Between a robot's elbow joint and its forearm tube the structure turns through 90 degrees, and this part makes the turn. Measure from the point where the two axes cross. Along the elbow's axis, the joint's 105 mm spigot enters; its housing, 115 mm across, starts 66 mm out and turns against this part. Ten radial M4 screws hold the spigot, 60 mm out. Along the forearm's axis, an 86 mm spigot enters from a tube 96 mm across whose shoulder is 72 mm out, with ten M4 screws at 66.2 mm. The elbow's spigot reaches in to 54 mm and rests there; the tube's reaches in to 62.5 mm, and a 93 mm step on the tube rests on this part's end, 71.5 mm out. A 3 mm pin in each spigot, level with its screws and midway between two of them, sets the angle: the elbow's points along the forearm, the tube's away from the elbow. A rubber band 2 mm thick, 0.5 mm proud of the skin, covers each ring of screws, at the elbow over a 0.5 mm slide ring. Three wires run through the inside. The elbow drives it with up to 150 N m. The yearly need is 6,000.

The inside has to follow the corner, and no straight slide reaches round it, so die casting is out. I sand-cast it in A356 with a core, then machine both ends and powder coat the outside.

The skin runs as one smooth quarter turn from 115 to 96 mm across, so it meets both neighbours flush. The wall is about 4 mm round the bend and thickens to 7 mm toward the ends, where the collars stand. At mid-bend the section modulus is about π × 48² × 4 = 29,000 mm³, so 150 N m gives about 5 MPa. Casting and handling set the wall, not strength.

Each end carries a collar set in from the skin, 111 and 93 mm across, which leaves room for a cover over the screws. The holes are countersunk to keep the heads inside that outline. An open slot 3.1 mm wide in each bore lets the key pin in at one angle only.

CAD program (CadQuery, mm):

```python
"""Elbow bend."""

from math import cos, radians, sin
import cadquery as cq

FOREARM_OFFSET = 7  # forearm's middle, sideways from axis 1
LEAD = 0.4  # lead-in chamfer
KEY_D = 3
KEY_PLAY = 0.1
CLEAR = {2: 2.4, 3: 3.4, 4: 4.5, 5: 5.5, 6: 6.6, 8: 9}  # clearance holes
SUNK = {3: (6.72, 2), 4: (8.96, 2.5)}  # ISO 10642: head, key


class LARGE:
    r = 57.5  # housing
    face = -65  # housing's output end
    neck = 60  # port's shoulder
    seam = 13  # shoulder to the neighbour, under the band
    gap = 0.5  # collar's end to the neighbour
    band = 1.5
    spigot_r, spigot = 52.5, 11.5
    seam_m, seam_n, seam_at, seam_head = 4, 10, 7, SUNK[4][0]


SLIDE_RING = 0.5


class FORE:
    r, neck, seam, gap, band = 48, 60, 12, 0.5, 1.5
    spigot_r, spigot = 43, 10.5
    seam_m, seam_n, seam_at, seam_head = 4, 10, 6.2, SUNK[4][0]


BEND_LEAN = 5  # how far the bend's back lies inside a quarter ellipse
BEND_WALL = 4
BEND_RIM = 7
LARGE.collar_r = LARGE.r - LARGE.band - SLIDE_RING
FORE.collar_r = FORE.r - FORE.band  # this seam doesn't turn: its band lies on the collar itself


def turn(angle):
    return cq.Location((0, 0, 0), (0, 0, angle))


def radial(r, angle, z):
    """A place on a barrel about z, with its own z pointing outward."""
    return turn(angle) * cq.Location((r, 0, z)) * ALONG_X


def spaced(count, start=0):
    return [start + 360 * k / count for k in range(count)]


ALONG_X = cq.Location((0, 0, 0), (0, 90, 0))
UPPER_OFFSET = LARGE.neck + LARGE.seam - LARGE.face
BEND_TOP = UPPER_OFFSET - FOREARM_OFFSET + LARGE.face - LARGE.seam
BEND_PORTS = ((LARGE, cq.Location((0, 0, BEND_TOP))), (FORE, cq.Location((FORE.neck, 0, 0)) * ALONG_X))


def placed(body, *places):
    """Copies of a body, one at each place."""
    solid = body.solids().val()
    return cq.Workplane("XY").newObject([solid.moved(place) for place in places])


def turned(outside):
    """A round piece about z, from half its section."""
    return cq.Workplane("XZ").polyline(outside).close().revolve(360, (0, 0, 0), (0, 1, 0))


def bend_skin(wall=0, rim=0):
    """A quarter turn from the elbow's seam to the forearm's narrower one; wall and rim give its inside."""
    hoops = []
    for angle in (radians(a) for a in range(0, 91, 10)):
        big, small = (j.r - wall - (rim - wall) * cos(2 * angle) ** 12 for j in (LARGE, FORE))
        across = cq.Vector(big * cos(angle), 0, small * sin(angle))
        slim = BEND_LEAN / 2 * sin(2 * angle) ** 2
        middle = cq.Vector(FORE.neck * (1 - cos(angle)), 0, BEND_TOP * (1 - sin(angle))) + across.normalized() * slim
        hoops.append(
            cq.Wire.makeEllipse(
                across.Length - slim,
                big + (small - big) * sin(angle) ** 2 - slim,
                middle,
                across.cross(cq.Vector(0, 1, 0)),
                across,
            )
        )
    return cq.Workplane(obj=cq.Solid.makeLoft(hoops))


def collar(j):
    """The ring under a band, standing on its shoulder."""
    end = j.seam - j.gap
    return turned([(0, 0), (j.collar_r, 0), (j.collar_r, end), (0, end)])


def collar_bore(j):
    """The seat for a neighbour's spigot, H7, and the slot for the spigot's key pin."""
    end = j.seam - j.gap
    seat = turned([
        (0, end - j.spigot),
        (j.spigot_r, end - j.spigot),
        (j.spigot_r, end - LEAD),
        (j.spigot_r + 2 * LEAD, end + LEAD),
        (0, end + LEAD),
    ])
    return seat.union(key_slot(j))


def key_slot_depth(j):
    return j.seam - j.gap - j.seam_at + KEY_D / 2 + 0.5


def key_slot(j):
    return (
        cq.Workplane("XY")
        .box(6, KEY_D + KEY_PLAY, 2 * key_slot_depth(j))
        .translate(((j.spigot_r + j.collar_r) / 2, 0, j.seam - j.gap))
    )


def seam_places(j):
    return [radial(j.collar_r - 0.1, angle, j.seam_at) for angle in spaced(j.seam_n, 180 / j.seam_n)]


def seam_hole(j):
    head, shank = j.seam_head / 2, CLEAR[j.seam_m] / 2
    return turned([(0, -5), (shank, -5), (shank, shank - head), (head + 0.1, 0.1), (head + 0.1, 0.5), (0, 0.5)])


def bend_room():
    """The bend's sand core: it leaves an even wall, which thickens toward each collar's seat."""
    room = bend_skin(BEND_WALL, BEND_RIM)
    for j, port in BEND_PORTS:
        opening = cq.Workplane("XY").cylinder(j.seam + 5, j.r - BEND_RIM, centered=(True, True, False))
        room = room.union(placed(opening, port))
    return room


bend = bend_skin()
for j, port in BEND_PORTS:
    bend = bend.union(placed(collar(j), port))
    bend = bend.cut(placed(collar_bore(j), port))
    bend = bend.cut(placed(seam_hole(j), *[port * place for place in seam_places(j)]))
bend = bend.cut(bend_room())

result = bend
```
